Three planets of 36 teeth, module 0.6 and 20° pressure angle, circle at 18 mm radius and need a stationary internal gear to roll in. It has to stay put in a steel housing bore of 64 mm, 80 mm across outside, against a shoulder open to 56 mm. From the bore's mouth to that shoulder is 11 mm, and the planets' teeth lie between 0.4 and 10.4 mm from the mouth. Peak reaction is 15.2 N m, or 176 N at each planet, in grease; the shop cannot grind tooth flanks and makes 800 a year.

The planets fix the tooth count: 2 x 18 / 0.6 + 36 = 96. What is left to settle is how to hold a thin ring and keep it round.

The wall behind the teeth is only 2.5 mm, and hardening after cutting would distort flanks that cannot be ground. So the ring is turned and broached from 42CrMo4 tube bought quenched and tempered. Contact pressure at peak is about 340 MPa, which that condition carries.

It is pressed in, with no key or screws. An outside of 64.05 mm gives about 9.4 MPa on the seat. Over π x 64 x 10.2 mm, with friction of 0.12 at 32 mm radius, that holds some 75 N m, five times the load. The tooth gaps are cut 0.04 mm wide of nominal for running play, and the press takes about a third of that. The ring fills the 11 mm seat, and its 0.4 mm end chamfers stay clear of the planets' width.

The part in FreeCAD (millimetres):

```python
"""Fixed ring."""

import math
import FreeCAD as App
import Part
from FreeCAD import Vector

PRESS = 0.025
PRESSURE_ANGLE = 20
RING_PLAY = 0.04
MODULE_1 = 0.6
RING_1 = 96
RING_ADDENDUM = 0.9
FIXED_RING_D, FIXED_RING_W = 64, 11


def polar(r, angle):
    return r * math.cos(math.radians(angle)), r * math.sin(math.radians(angle))


def section(corners, datum=0):
    """The (radius, z) outline of a turned piece from its corners: (diameter, station) or (diameter, station, chamfer)."""
    points = [Vector(c[0] / 2, c[1] - datum, 0) for c in corners]
    outline = []
    for k, (corner, here) in enumerate(zip(corners, points)):
        near = (points[k - 1], points[(k + 1) % len(points)])
        outline += [here + (p - here).normalize() * corner[2] for p in near] if len(corner) > 2 else [here]
    return [(round(p.x, 4), round(p.y, 4)) for p in outline]


def upright(outline):
    points = [Vector(r, 0, z) for r, z in outline]
    return Part.Face(Part.makePolygon(points + points[:1]))


def ring_section(bore, outside, width, edge=0.3):
    return section([(bore, 0, edge), (outside, 0, edge), (outside, width, edge), (bore, width, edge)])


def flank(module, teeth, thickness, low, high, steps):
    """(radius, half angle) along an involute flank, for a tooth of that thickness on the pitch circle."""
    pitch_r, alpha = module * teeth / 2, math.radians(PRESSURE_ANGLE)
    base_r, involute = pitch_r * math.cos(alpha), lambda a: math.tan(a) - a
    radii = [low + (high - low) * k / steps for k in range(steps + 1)]
    return [(r, math.degrees(thickness / (2 * pitch_r) + involute(alpha) - involute(math.acos(min(1, base_r / r))))) for r in radii]


def ring_tip_d(module, teeth):
    return module * (teeth - 2 * RING_ADDENDUM)


def ring_broach(module, teeth):
    """The outline of the broach for an internal gear; a gap lies on +x."""
    side = flank(module, teeth, math.pi * module / 2 + RING_PLAY, ring_tip_d(module, teeth) / 2 - 0.05, module * (teeth / 2 + 1.25), 5)
    tooth = [(r, -a) for r, a in side] + side[::-1]
    return [polar(r, 360 * k / teeth + a) for k in range(teeth) for r, a in tooth]


def flat(outline, z=0):
    points = [Vector(x, y, z) for x, y in outline]
    return Part.Face(Part.makePolygon(points + points[:1]))


FIXED_RING_FIT_D = FIXED_RING_D + 2 * PRESS
FIXED_RING_SECTION = ring_section(ring_tip_d(MODULE_1, RING_1), FIXED_RING_FIT_D, FIXED_RING_W, 0.4)

ring = upright(FIXED_RING_SECTION).revolve(Vector(0, 0, 0), Vector(0, 0, 1), 360)
broach = flat(ring_broach(MODULE_1, RING_1)).extrude(Vector(0, 0, FIXED_RING_W))

result = ring.cut(broach)
Part.show(result)
```
